A servo motor's encoder room needs a lid that keeps splash water out and comes off for service; 8,000 are made a year. It closes a 67 mm H8 bore in the end of a cast shield and is held by four M3 screws at 44 by 70 mm about the axis. The encoder stands 0.3 mm out of the joint plane and must not be touched. The shield's end is 79.1 mm across its flats, with stepped corners and side pockets, and the lid should follow it. It carries no bearing and no load but its seal and screws.

Because it carries nothing, this lid needs an easy fit more than a close one. It is die-cast in A380, which gives the stepped outline directly, and only its lip, joint face, notches and holes are cut.

The lip is 66.88 mm, 0.12 mm smaller than the bore, so it slides out by hand once loosened. Its O-ring groove leaves 1.22 mm for a 1.5 mm cord: a squeeze of 19%, enough to seal and light enough to release. Two notches 1.2 mm deep on the underside take a screwdriver; they end outside the lip, so the seal stays whole.

The inside is hollowed to a 2.2 mm wall, which leaves 2.5 mm behind the encoder. The screw seats are sunk to 2.8 mm of metal. In a 5 mm thick cover the M3 heads then stand 0.8 mm proud.

The model, in CadQuery:

```python
"""Rear cover. Z = 0 is the joint face, the lip points to +Z, and the motor's underside is at -Y."""

import math
import cadquery as cq

FRAME = 80
SHIELD_L = 25.5
COVER_T = 5
LOBE = 26  # half the width of a flat, up to the corner recess
RECESS_R, EDGE_R = 5, 1.5
DRAFT, CORE_DRAFT, CAST_R, STOCK = 1, 2, 1.2, 0.5
LEAD_IN = 0.5
M3_CLEAR = 3.4
COVER_BORE = 67
LIP_L, LIP_WALL = 4.6, 2.9
GROOVE_W = 2
GROOVE_AT = 1.1
COVER_PLAY, COVER_GROOVE_DEPTH = 0.12, 1.22  # the cover carries no bearing and comes off for service; its O-ring is greased
POCKET_X = 32.4
POCKET_Y = 18
POCKET_R = 4.2
POCKET_EDGE_R = 1
COVER_RIM, COVER_BEVEL, COVER_WALL = 3.2, 1.3, 2.2
COVER_SCREW_X, COVER_SCREW_Y, COVER_SEAT_Z, COVER_SEAT_R = 22, 35, -2.8, 3.6
PRY_X, PRY_Y, PRY_W, PRY_DEPTH = 9, -40.5, 8, 1.2  # two notches on the underside take a screwdriver
SWING = 57  # clears the cover's corners

PRY_NOTCHES = [(-PRY_X, PRY_Y), (PRY_X, PRY_Y)]


def slope(angle):
    return math.tan(math.radians(angle))


def rounded(workplane, corners):
    """A closed outline through corners (x, y); a third number rounds that corner."""
    points = [cq.Vector(corner[0], corner[1]) for corner in corners]
    for i, corner in enumerate(corners):
        point = points[i]
        radius = corner[2] if len(corner) > 2 else 0
        back = (points[i - 1] - point).normalized()
        ahead = (points[(i + 1) % len(points)] - point).normalized()
        half = back.getAngle(ahead) / 2
        reach = radius / math.tan(half)
        start = point + back * reach
        workplane = workplane.lineTo(start.x, start.y) if i else workplane.moveTo(start.x, start.y)
        if radius:
            middle = point + (back + ahead).normalized() * (radius / math.sin(half) - radius)
            end = point + ahead * reach
            workplane = workplane.threePointArc((middle.x, middle.y), (end.x, end.y))
    return workplane.close()


def rear_outline(inset, z):
    """The shield's outline with its side pockets at height z, drawn in all round by inset."""
    quarter = [(FRAME / 2, POCKET_Y, POCKET_EDGE_R), (POCKET_X, POCKET_Y, POCKET_R), (POCKET_X, LOBE, POCKET_EDGE_R),
               (LOBE, LOBE, RECESS_R), (LOBE, FRAME / 2, EDGE_R)]
    quarter = [(x - inset, y - inset, radius) for x, y, radius in quarter]
    half = [(x, -y, radius) for x, y, radius in reversed(quarter)] + quarter
    corners = half + [(-x, -y, radius) for x, y, radius in half]
    return rounded(cq.Workplane("XY", origin=(0, 0, z)), corners).val()


def turned(points):
    """A half section through points (radius, z), revolved about Z; a third number rounds that corner."""
    return rounded(cq.Workplane("XZ"), points).revolve(360, (0, 0), (0, 1))


def cast_lip(diameter, z, length):
    """A cast spigot that is turned to this diameter; it rises from a fillet on the face at z."""
    radius, sunk = diameter / 2 + 1.25 * STOCK, z - 0.1
    return turned([(0, sunk), (radius + 1, sunk), (radius + 1, z), (radius, z, 0.8),
                   (radius - length * slope(CORE_DRAFT), z + length), (0, z + length)])


def cover_casting():
    """The rear cover as it leaves the die, with stock on lip and joint face."""
    edge, inside, floor = SHIELD_L * slope(DRAFT), COVER_BORE / 2 - LIP_WALL, COVER_WALL - COVER_T
    body = cq.Workplane(obj=cq.Solid.makeLoft(
        [rear_outline(edge, STOCK), rear_outline(edge + 0.2, -COVER_RIM), rear_outline(edge + COVER_BEVEL, -COVER_T)],
        True,
    ))
    seats = (
        cq.Sketch()
        .rarray(2 * (COVER_SCREW_X + COVER_SEAT_R), 2 * (COVER_SCREW_Y + COVER_SEAT_R), 2, 2)
        .rect(4 * COVER_SEAT_R, 4 * COVER_SEAT_R)
        .reset()
        .vertices()
        .fillet(COVER_SEAT_R)
    )
    body = body.cut(
        cq.Workplane("XY", origin=(0, 0, COVER_SEAT_Z))
        .placeSketch(seats)
        .extrude(-COVER_T, taper=-3 * CORE_DRAFT)
    )
    # Lip and hollow
    hollow = turned([(0, floor), (inside - LEAD_IN, floor, CAST_R), (inside, LIP_L + STOCK), (0, LIP_L + STOCK)])
    return body.union(cast_lip(COVER_BORE, STOCK, LIP_L)).cut(hollow)


def lip_turning():
    """What the tool takes away, from the lip's end face over the lead-in to the joint face."""
    radius, bore_side = (COVER_BORE - COVER_PLAY) / 2, COVER_BORE / 2 - LIP_WALL - 1
    return turned([(bore_side, LIP_L), (radius - LEAD_IN, LIP_L), (radius, LIP_L - LEAD_IN), (radius, 0), (SWING, 0),
                   (SWING, 2 * LIP_L), (bore_side, 2 * LIP_L)])


def lip_groove():
    """The lip's O-ring groove."""
    root, near, far = COVER_BORE / 2 - COVER_GROOVE_DEPTH, GROOVE_AT, GROOVE_AT + GROOVE_W
    return turned([(root, near), (COVER_BORE / 2, near), (COVER_BORE / 2, far), (root, far)])


pry_notches = cq.Workplane("XY").pushPoints(PRY_NOTCHES).circle(PRY_W / 2).extrude(-PRY_DEPTH)
screw_holes = (
    cq.Workplane("XY")
    .rarray(2 * COVER_SCREW_X, 2 * COVER_SCREW_Y, 2, 2)
    .circle(M3_CLEAR / 2)
    .extrude(-COVER_T)
)

result = (
    cover_casting()
    .cut(lip_turning())
    .cut(lip_groove())
    .cut(pry_notches)
    .cut(screw_holes)
)
```
